- Closes a crossed roller bearing once the rollers are in, and gives them the lower flank of their inner track.
- Datum: bearing axis; z = 0 at the housing's hub face, which is 49 mm across.
- Above: a sleeve with a flat face at z 4 and a neck of 34.98 mm that passes down through this part. The corner between them has a 0.6 mm radius.
- Rollers: 3 x 2.9, on a 50 mm circle at z 4, axes at 45°; about 140 N on the worst.
- Round it turns a table with a 50.6 mm bore.
- Three M2.5 screws pull this part to the sleeve: radius 20.5, at 0, 120 and 240°, heads below, in pockets of the hub face 5 mm across and 3 mm deep.
- Five M3 screws pass through to the sleeve: radius 20, at 30, 150, 210, 270 and 330°.
- Greased; 1,200 needed yearly.

The whole piece is a small raceway, so it is 100Cr6, hardened, then ground on bore, faces and flank. It is turned from tube first.

It is 4 mm thick and fills the space between hub and sleeve, so the long M3 screws clamp it solidly. The bore is 35 mm, a close fit on the neck, which keeps its flank in line with the sleeve's. The outside is 49.4 mm, 0.6 mm a side inside the turning table. A 0.6 mm chamfer at the top of the bore clears the sleeve's corner radius.

Round holes for the M3 screws would leave webs of 17.5 to 18.3 mm radius, only 0.8 mm thick, which could crack in the quench. I open them into the bore as notches 3.4 mm wide. The three M2.5 holes are 2.9 mm and keep 1.5 mm of metal to the bore, so they stay round.

The part in FreeCAD (millimetres):

```python
"""Retainer ring. Closes the bearing, and has the lower flank of the inner V.

Heights here are 14.5 more than in the brief: the hub face is at z = 14.5.
"""

import math
import FreeCAD as App
import Part
from FreeCAD import Vector

EDGE = 0.3
ROOT_R = 0.6  # inside corners of hardened rings
CLEARANCE = {2.5: 2.9, 3: 3.4}
HUB_Z = 14.5
HUB_SCREW_R, HUB_SCREW_ANGLES = 20, (30, 150, 210, 270, 330)
ROLLER_D = 3
RACE_R, RACE_Z, RACE_GAP = 25, 18.5, 0.3
VEE = ROLLER_D / math.sqrt(2)  # from a roller's centre to the bottom of either V
VEE_MOUTH = VEE - RACE_GAP
INNER_R = RACE_R - RACE_GAP
PILOT_D = 35
RETAINER_SCREW_R, RETAINER_SCREWS = 20.5, 3


def polar(r, angles):
    return [(r * math.cos(math.radians(a)), r * math.sin(math.radians(a))) for a in angles]


def evenly(count):
    return [360 * k / count for k in range(count)]


RETAINER_SCREW_AT = polar(RETAINER_SCREW_R, evenly(RETAINER_SCREWS))


def half_section(*corners):
    """The section of a turned piece, from corners (radius, height) or (radius, height, chamfer)."""
    points = []
    for k, (r, z, *size) in enumerate(corners):
        corner = Vector(r, 0, z)
        if size:
            for near in (corners[k - 1], corners[(k + 1) % len(corners)]):
                toward = (Vector(near[0], 0, near[1]) - corner).normalize()
                points.append(corner + toward * size[0])
        else:
            points.append(corner)
    return Part.Face(Part.makePolygon(points + points[:1]))


def hub_screw_notches(width):
    """Round each hub screw, and open toward the bore."""
    start, end = HUB_SCREW_R - width, HUB_SCREW_R
    sides = Part.makePolygon([
        Vector(end, width / 2, 0), Vector(start, width / 2, 0),
        Vector(start, -width / 2, 0), Vector(end, -width / 2, 0)])
    tip = Part.Arc(Vector(end, -width / 2, 0), Vector(end + width / 2, 0, 0), Vector(end, width / 2, 0))
    notch = Part.Face(Part.Wire(sides.Edges + [tip.toShape()])).extrude(Vector(0, 0, RACE_Z))
    return [notch.rotated(Vector(0, 0, 0), Vector(0, 0, 1), angle) for angle in HUB_SCREW_ANGLES]


ring = half_section(
    (PILOT_D / 2, HUB_Z, EDGE), (INNER_R, HUB_Z, EDGE), (INNER_R, RACE_Z - VEE_MOUTH), (RACE_R - VEE, RACE_Z),
    (PILOT_D / 2, RACE_Z, ROOT_R)).revolve(Vector(0, 0, 0), Vector(0, 0, 1), 360)
# The hub screws pass through notches, which leave no thin web to crack in the quench
ring = ring.cut(hub_screw_notches(CLEARANCE[3]))
ring = ring.cut([Part.makeCylinder(CLEARANCE[2.5] / 2, RACE_Z, Vector(x, y, 0)) for x, y in RETAINER_SCREW_AT])

result = ring
Part.show(result)
```
